We need 240,000 reeds a year for a two-stroke's inlet valve. Each reed covers three ports in a flat, rubber-faced surface, opens under suction and springs shut, up to 100 times a second.

Measured from the base edge of that surface, the ports run from 16 to 48 mm. They are 15 mm wide with 2.5 mm corners, at 20 mm pitch. The surface ends at 51 mm, and the next reed's middle is 60 mm away. Three M3 screws, in line with the ports, stand at 6.7 mm. A stop clamps the reed from 2.5 to 11.3 mm; beyond that its three fingers, 16.5 mm wide, curve away at a radius of 41.5 mm.

Back pressure is 0.5 bar. The reed meets petrol, oil and damp sea air at 100 °C, and should last 1,000 hours. Fitters must be able to see which side is up.

Following 100 beats a second takes a natural frequency well above 100 Hz. Full-hard 301 stainless, 0.25 mm thick and 38.2 mm free, gives 0.162 × 0.00025 / 0.0382² × 4,900 m/s, about 135 Hz. Wrapped on the stop's curve it sees 190,000 × 0.25 / 83 = 570 MPa; it lasts up to about 590. Shut, it sees 0.75 × 0.05 × 15² / 0.25² = 135 MPa.

The petals are 18 mm wide and reach 1.5 mm past the ports at sides and tip. Holes of 3.2 mm on M3 screws keep them there. At the root they narrow to 16.5 mm, like the fingers, which leaves 3.5 mm slots. The slots' round ends lie wholly under the clamp, away from the bending.

Reeds are blanked from hardened strip with the petals along the rolling direction. Brushing both sides rounds the edges, where cracks would start. One root corner is clipped by 4 mm, so a reed laid wrong side up shows.

The model, in FreeCAD:

```python
"""Reed, underside at z = 0: y runs to the tips from the root edge, which lies 2.5 mm up from the surface's base edge."""

import FreeCAD as App
import Part
from FreeCAD import Vector

PITCH, PETALS = 20, 3  # petals of one reed; two reeds lie on each face
HOLE_Y, HOLE_D = 4.2, 3.2  # close clearance for M3 keeps the petals over their ports
FINGER_W, SLOT_Y, ROOT_R, CLIP, CLIP_R = 16.5, 6.5, 2.5, 4, 1
SLOT_W = PITCH - FINGER_W
PLATE_W = PETALS * PITCH - SLOT_W
REED_T = 0.25
REED_L, PETAL_W, PETAL_R = 47, 18, 2.5
WAIST_FROM, WAIST_TO, WAIST_R = 12.5, 15.5, 5  # a petal is as narrow as a finger at its root


def row(count, pitch):
    return [(i - (count - 1) / 2) * pitch for i in range(count)]


PETAL_X, SLOT_X = row(PETALS, PITCH), row(PETALS - 1, PITCH)


def prism(points, thickness):
    corners = [Vector(x, y, 0) for x, y in points]
    outline = Part.makePolygon(corners + corners[:1])
    return Part.Face(outline).extrude(Vector(0, 0, thickness))


def upright_edges(shape, y_from, y_to):
    """The edges along z that stand between two values of y."""
    return [
        e
        for e in shape.Edges
        if abs(e.Vertexes[0].Z - e.Vertexes[-1].Z) > 0.01
        and y_from - 0.1 < e.CenterOfMass.y < y_to + 0.1
    ]


def comb(length, thickness):
    """The outline that reed and stop share: a root strip with a clipped corner, and three fingers."""
    half = PLATE_W / 2
    plate = prism(
        [(-half, 0), (half - CLIP, 0), (half, CLIP), (half, length), (-half, length)],
        thickness,
    )
    clip = [e for e in upright_edges(plate, 0, CLIP) if e.CenterOfMass.x > 0]
    plate = plate.makeFillet(CLIP_R, clip)
    root = [e for e in upright_edges(plate, 0, CLIP) if e.CenterOfMass.x < 0]
    plate = plate.makeFillet(ROOT_R, root)

    slot_r = SLOT_W / 2
    for x in SLOT_X:
        end = Vector(x, SLOT_Y + slot_r, 0)
        plate = plate.cut(Part.makeCylinder(slot_r, thickness, end))
        plate = plate.cut(
            Part.makeBox(SLOT_W, length, thickness, end - Vector(slot_r, 0, 0))
        )
    for x in PETAL_X:
        plate = plate.cut(Part.makeCylinder(HOLE_D / 2, thickness, Vector(x, HOLE_Y, 0)))
    return plate


side = [(FINGER_W / 2, WAIST_FROM), (PETAL_W / 2, WAIST_TO), (PETAL_W / 2, REED_L)]
petal = prism(side + [(-x, y) for x, y in reversed(side)], REED_T)

reed = comb(WAIST_FROM, REED_T)
reed = reed.multiFuse([petal.translated(Vector(x, 0, 0)) for x in PETAL_X])
reed = reed.removeSplitter()

reed = reed.makeFillet(WAIST_R, upright_edges(reed, WAIST_FROM, WAIST_TO))
reed = reed.makeFillet(PETAL_R, upright_edges(reed, REED_L, REED_L))

result = reed
Part.show(result)
```
